In a shaking water bath, a false floor keeps vessels and hands off the heater, lets warm water rise and gives the carriage's rollers their track; it must lift out without tools, and 1,000 are needed a year. From the centre of the tank's floor, which is 248 x 294 mm, the heater's fittings reach 27 mm up and the rack comes down to 40 mm, while four rollers, 10 mm wide, run 25 mm to and fro across the tank, centred 128 mm to front and rear, on axles whose heads reach in to 120.5 mm, and bear 6.3 kg, or 62 N in all. On its way up the cover must pass a push rod on the centre line, which reaches in from the right wall to 59 mm from the centre and has a 30 mm bellows, and an 18 mm sensor that projects 16 mm from that wall, 50 mm to the front; the water reaches 100 °C.

It lies in hot water and is handled, so it is 1.5 mm stainless 304, laser cut, bent, brushed to break its edges, and passivated.

The section is a flat bridge with a foot turned outward at front and rear. The rollers run on these feet, which lie on the tank's floor, so their 62 N don't bend the bridge. The legs stand 4.25 mm inside the axle heads. Over everything the cover is 246 x 290 mm, so the tank's walls keep it in place with 1 to 2 mm of play and it needs no fastening. But it can slide 2 mm to front or rear, and the carriage can wander 1.5 mm the other way on its push rod, 3.5 mm together. Legs only 1.25 mm from the axle heads would rub on them as they move, and 3.25 mm would still be 0.25 mm short; 4.25 mm leaves 0.75 mm. The legs go no further in, because the rear one stands 1.5 mm from the nut of a gland in the right wall. At worst that nut, which doesn't move, stops the cover's slide sooner.

The bridge's underside is 31 mm above the floor, 4 mm clear of the heater's fittings, and its top stays 8 mm below the lowest rack. Warm water rises through 48 slots of 42 x 6 mm, about 11,700 mm² together.

Two notches open toward the right wall. One is 34 mm wide and passes the bellows with 2 mm to spare on each side. The other, 24 mm wide, passes the sensor.

CAD program (build123d, mm):

```python
"""Heater cover. A false floor; its two feet are the rollers' tracks.

The origin is on the tank's centre line, 63.5 mm below the tank's floor; x runs right, y to the rear, z up.
"""

from build123d import *

T = 1.5
DECK_Z = 296
RIM_Z = DECK_Z + T
TANK_W = 248
TANK_L = 294
TANK_H = 234
FLOOR_Z = RIM_Z - TANK_H
HEATER_Z = 79
LEVEL_AT = (-50, 135)
CARRIAGE_L = 266
AXLE_L = 10.5
CUT = Mode.SUBTRACT


def folded(plane, points, length, t=T, r=None):
    """Sheet bent along the middle line through points, length / 2 to each side of plane."""
    with BuildPart() as sheet:
        with BuildSketch(plane):
            with BuildLine():
                FilletPolyline(*points, radius=(r or t) + t / 2)
            trace(line_width=t)
        extrude(amount=length / 2, both=True)
    return sheet.part


def both(*half):
    """A symmetric line from its right half."""
    return [*half, *[(-u, v) for u, v in reversed(half)]]


foot, top, leg = FLOOR_Z + T / 2, HEATER_Z + 16, CARRIAGE_L / 2 - AXLE_L - 7  # clear of the axle heads when cover and carriage slide
with BuildPart() as cover:
    add(folded(Plane.YZ, both((TANK_L / 2 - 2, foot), (leg, foot), (leg, top)), TANK_W - 2))
    with BuildSketch(Plane.XY.offset(top)):
        with Locations((0, -66), (0, 66)), GridLocations(53, 16, 4, 6):
            SlotOverall(42, 6)
        with Locations((TANK_W / 2, 0)):  # passes the push rod
            SlotOverall(146, 34)
        with Locations((TANK_W / 2, LEVEL_AT[0])):  # passes the level sensor
            RectangleRounded(36, 24, 4)
    extrude(amount=T, both=True, mode=CUT)

result = cover.part
```
